- Drives a lifting rack and, beside it, the first idler of a gear train.
- Datum: outer face of a 12.7 mm wall, which the shaft passes at right angles.
- Shaft: 28 mm, with a parallel key 8 x 7 x 50 from 24 mm behind the datum to 26 mm in front.
- Bearing: a flanged bush in the wall, bore 50 mm; its flange stands 1 mm in front of the datum.
- Rack: module 3, 20°, pitch line 30 mm from the axis, from 1.4 or 3.3 mm in front of the datum outward, depending on the place. The idler has the same module.
- Torque: 250 N m in a normal lift, 340 N m at worst, split about equally between rack and idler.
- Motion: under a third of a turn at 10 rpm, both ways.
- Two pinions on one shaft must lift evenly.
- Dry store, grease; 600 a year.

The rack's pitch line fixes 20 teeth of module 3. At worst one mesh carries 170 N m/30 mm = 5.7 kN. Over a 28 mm face that is about 5,700/(28 × 3 × 0.32) = 212 MPa at the tooth root, so I use 42CrMo4, turned, broached, hobbed and hardened.

Gear and journal are one piece. The 50 mm hub runs in the wall's bush, so the wall carries the tooth forces close to the teeth. A circlip groove behind the wall holds the pinion in place, and an M6 set screw presses on the key.

The keyway runs the full length. The key's 42 mm of straight flank bears 340,000/(14 × 3 × 42) = 193 MPa at worst. Over the keyway 9 mm of steel remains to the tooth roots. One tooth is centred on the keyway, which times the two pinions on a shaft alike.

The model, in build123d:

```python
"""Pinion. Its hub couples it to the shaft and is its journal."""

import math
from build123d import *

PLATE = 12.7
MODULE, PRESSURE, BACKLASH, FACE_WIDTH, GEAR_GAP = 3, 20, 0.15, 28, 1.2
SMALL = 20
TOOTH_PITCH = math.pi * MODULE
PINION_HUB_D = 50
PINION_HUB_L = 25
LIFT_BORE, PINION_SET_Z = 28, -20
KEY_W = 8
KEY_IN_HUB = 3.3
CIRCLIPS = {25: (23.9, 1.2, 1.3, 3, 4.4, 2, 4.2), 30: (28.6, 1.5, 1.6, 3.5, 5, 2, 4.2), 50: (47, 2, 2.15, 5.1, 6.9, 2.5, 6.3), 62: (65, 2, 2.15, 5.5, 7.3, 2.5, 8.1)}
LEAD = 0.5  # lead-in chamfer
RUN = 0.04
GRIP = 0.01
DOWN = (Align.CENTER, Align.CENTER, Align.MAX)


def frame(z_dir, x_dir, origin=(0, 0, 0)):
    return Plane(origin, x_dir, z_dir).location


def broken(points):
    """An outline in which a third number chamfers that corner."""
    out = []
    for before, (x, y, *cut), after in zip(points[-1:] + points, points, points[1:] + points[:1]):
        for other in (before, after) if cut else ():
            share = cut[0] / math.dist((x, y), other[:2])
            out.append((x + (other[0] - x) * share, y + (other[1] - y) * share))
        out += [] if cut else [(x, y)]
    return out


def half_section(points):
    """The sketch of a turned piece about Z, from diameters and heights."""
    with BuildSketch(Plane.XZ, mode=Mode.PRIVATE) as section:
        Polygon(*broken([(d / 2, *rest) for d, *rest in points]), align=None)
    return section.sketch


def groove(d, z):
    """The corners of a circlip groove that runs down from z."""
    floor, _, slot, *_ = CIRCLIPS[d]
    return [(d + GRIP * (floor < d), z), (floor, z), (floor, z - slot), (d + GRIP * (floor < d), z - slot)]


def holes(places, d, depth=None, lead=0):
    with Locations(*places):
        Hole(d / 2, depth)
        if lead:
            Cone(d / 2, d / 2 + lead, lead, align=DOWN, mode=Mode.SUBTRACT)


def cut_keyed_bore(d, length, key=KEY_W, deep=KEY_IN_HUB):
    Cylinder(d / 2, length, mode=Mode.SUBTRACT)
    Box(d / 2 + deep, key, length, align=(Align.MIN, Align.CENTER, Align.CENTER), mode=Mode.SUBTRACT)


GEAR_FACE = GEAR_GAP + FACE_WIDTH
PINION_GROOVE = -PLATE - 0.6


def gear_outline(teeth):
    """Involute teeth, one of them on +X; the radius that the hob leaves in the roots is not drawn"""
    pitch = MODULE * teeth / 2
    base, root, tip = pitch * math.cos(math.radians(PRESSURE)), pitch - 1.25 * MODULE, pitch + MODULE
    involute = lambda r: math.tan(a := math.acos(min(base / r, 1))) - a
    half = lambda r: math.degrees((TOOTH_PITCH / 2 - BACKLASH) / (2 * pitch) + involute(pitch) - involute(r))
    at = lambda r, angle: Vector(r, 0).rotate(Axis.Z, angle)
    foot = max(base, root)
    radii = [foot + (tip - foot) * (k / 4) ** 1.5 for k in range(5)]
    with BuildSketch(mode=Mode.PRIVATE) as gear:
        with BuildLine():
            for turn in (360 * k / teeth for k in range(teeth)):
                for side in (-1, 1):
                    Spline([at(r, turn + side * half(r)) for r in radii])
                    if foot > root:
                        Line(at(root, turn + side * half(foot)), at(foot, turn + side * half(foot)))
                ThreePointArc(at(tip, turn - half(tip)), at(tip, turn), at(tip, turn + half(tip)))
                ThreePointArc(at(root, turn + half(foot)), at(root, turn + 180 / teeth), at(root, turn + 360 / teeth - half(foot)))
        make_face()
    return gear.sketch


def idler_section(teeth, bore):
    tip = MODULE * (teeth + 2)
    return [(bore, GEAR_FACE, LEAD), (tip, GEAR_FACE, LEAD), (tip, GEAR_GAP, LEAD), (bore, GEAR_GAP, LEAD)]


PINION_SECTION = [
    (LIFT_BORE, GEAR_FACE, LEAD), *idler_section(SMALL, 0)[1:3], (PINION_HUB_D - RUN, GEAR_GAP), (PINION_HUB_D - RUN, PINION_GROOVE), *groove(PINION_HUB_D, PINION_GROOVE)[1:3],
    (PINION_HUB_D - RUN, PINION_GROOVE - CIRCLIPS[PINION_HUB_D][2]), (PINION_HUB_D - RUN, -PINION_HUB_L, 1), (LIFT_BORE, -PINION_HUB_L, LEAD)]
PINION_SET = frame((1, 0, 0), (0, 0, 1), (PINION_HUB_D / 2, 0, PINION_SET_Z))


def toothed(section, teeth):
    with BuildPart(mode=Mode.PRIVATE) as gear:
        revolve(half_section(section), Axis.Z)
        with BuildSketch():
            Circle(MODULE * (teeth + 3) / 2)
            add(gear_outline(teeth), mode=Mode.SUBTRACT)
        extrude(amount=GEAR_FACE, mode=Mode.SUBTRACT)
    return gear.part


with BuildPart() as pinion:
    add(toothed(PINION_SECTION, SMALL))
    cut_keyed_bore(LIFT_BORE, 2 * GEAR_FACE)
    holes([PINION_SET], 6, PINION_HUB_D / 2 - LIFT_BORE / 2)

result = pinion.part
```
